- Opens a sprung valve when the liquid in a basin falls, and so keeps the level steady.
- Datum: the pivot's centre; y toward the valve, z up.
- Valve stem: at y 9. Its 10 mm foot is at z 6 when shut and must be pushed up. Spring and full tank resist with 0.65 N, the spring alone with 0.4 N. The foot arrives from the side as the tank above is turned into place.
- Liquid level to hold: z -24.
- Foam: a closed-cell disc, 55 mm across and 12 thick, is pressed into the mouth of a hollow float to stop it.
- Pivot seat: two cheeks, 11.8 mm apart inside and 15.4 outside, with 4 mm slots open at the top. A rest under the lever stops it at 12°.
- Room: a wall at y -95; the basin's wall, 117 mm in radius about x -80, y -36; a 43 mm radius baffle about the same centre; a ceiling at z 20.
- Must lift out by hand for cleaning.
- Disinfectant. 600 a year.

The float's weight has to open the valve, so I use leverage: 9 mm to the stem and 60 to the float. A 24 g bell hanging free gives 0.24 N × 60/9 = 1.6 N, over twice the 0.65 N needed.

The bell is 60 mm across, the largest that fits comfortably between the walls. It's moulded open below, with a 54 mm mouth, and the foam disc stops that, so the bell can't lose its air and sink. Each millimetre of depth carries 2.8 g. The valve takes 0.65 N × 9/60 = 0.1 N at the float, or 10 g, so it opens about 3.5 mm below the level at which the bell floats freely. Its mouth is at z -31. The valve opens when the bell still carries 24 - 10 = 14 g, with 5 mm of it under the surface, so under a full tank the liquid is held at about z -26, 2 mm lower than asked. As the tank empties, only the spring's 0.4 N is left, which takes 6 g at the float: the bell then carries 18 g, and the level rises to about z -24.6. The bell must be 1.5 mm shorter, with its mouth at z -29.5. It then weighs 23.4 g and holds the liquid between z -24.8 with a full tank and z -23.4 with an empty one.

Arm, bell and pivot pins are one polypropylene moulding, which resists the liquid. The mould parts through the pins. They're 3.6 mm thick and 20 from end to end, and drop into the open slots, so the lever lifts out without tools. The arm is 11 × 4 mm.

Over the valve end stands a small cone, up to z 6. The stem's foot rides up it as the tank is turned home.

The part in CadQuery (millimetres):

```python
"""Float lever. As the level falls, the bell's 24 g lift the valve's stem with up to 1.6 N. It lifts out of its saddle for cleaning. The pivot's centre is at (80, 36, 506)."""

import cadquery as cq

WALL = 3
FEED_AT = (80, 45)
LIQUID_Z = 482
PIVOT_Z = 506
LEVER_ARMS = (9, 60)
VALVE_FOOT_Z = 512


def turned(points, at):
    """Revolves a profile of (r, z) or (r, z, radius) about the upright axis at (x, y)."""
    corners = [p[:2] for p in points]
    sketch = cq.Sketch().polygon(corners + corners[:1])
    for u, v, *radius in points:
        if radius:
            sketch = sketch.vertices(cq.selectors.NearestToPointSelector((u, v, 0))).fillet(radius[0]).reset()
    return cq.Workplane("XZ", origin=(*at, 0)).placeSketch(sketch).revolve(360, (0, 0, 0), (0, 1, 0))


PIVOT_AT, BELL_AT = (FEED_AT[0], FEED_AT[1] - LEVER_ARMS[0]), (FEED_AT[0], FEED_AT[1] - sum(LEVER_ARMS))
BELL_D = 60
BELL_Z = LIQUID_Z - 7
LEVER_W = 11
LEVER_T = 4
TRUNNION_D = 3.6

r, top, (x, y) = BELL_D / 2, PIVOT_Z + LEVER_T / 2, PIVOT_AT

lever = (
    cq.Workplane("XY", origin=(x, BELL_AT[1], top - LEVER_T))
    .box(LEVER_W, FEED_AT[1] + LEVER_W / 2 - BELL_AT[1], LEVER_T, centered=(True, False, False))
    .edges("|Z")
    .fillet(2)
)
bell = turned([(0, BELL_Z), (r - 0.35, BELL_Z), (r, PIVOT_Z), (r - 0.1, top, 1), (0, top)], BELL_AT)
hollow = turned([(0, BELL_Z), (r - WALL, BELL_Z), (r - WALL - 0.35, top - WALL, 1), (0, top - WALL)], BELL_AT)
trunnions = cq.Workplane("YZ", origin=(x, y, PIVOT_Z)).circle(TRUNNION_D / 2).extrude(10, both=True)

# the stem rides up this cone as the tank is turned home
cone = turned([(0, top), (LEVER_W / 2 - 0.3, top), (1.2, VALVE_FOOT_Z, 1), (0, VALVE_FOOT_Z)], FEED_AT)
recess = turned([(0, top - LEVER_T), (3, top - LEVER_T), (1.25, top + 1), (0, top + 1)], FEED_AT)

result = lever.union(bell).cut(hollow).union(trunnions).union(cone).cut(recess)
```
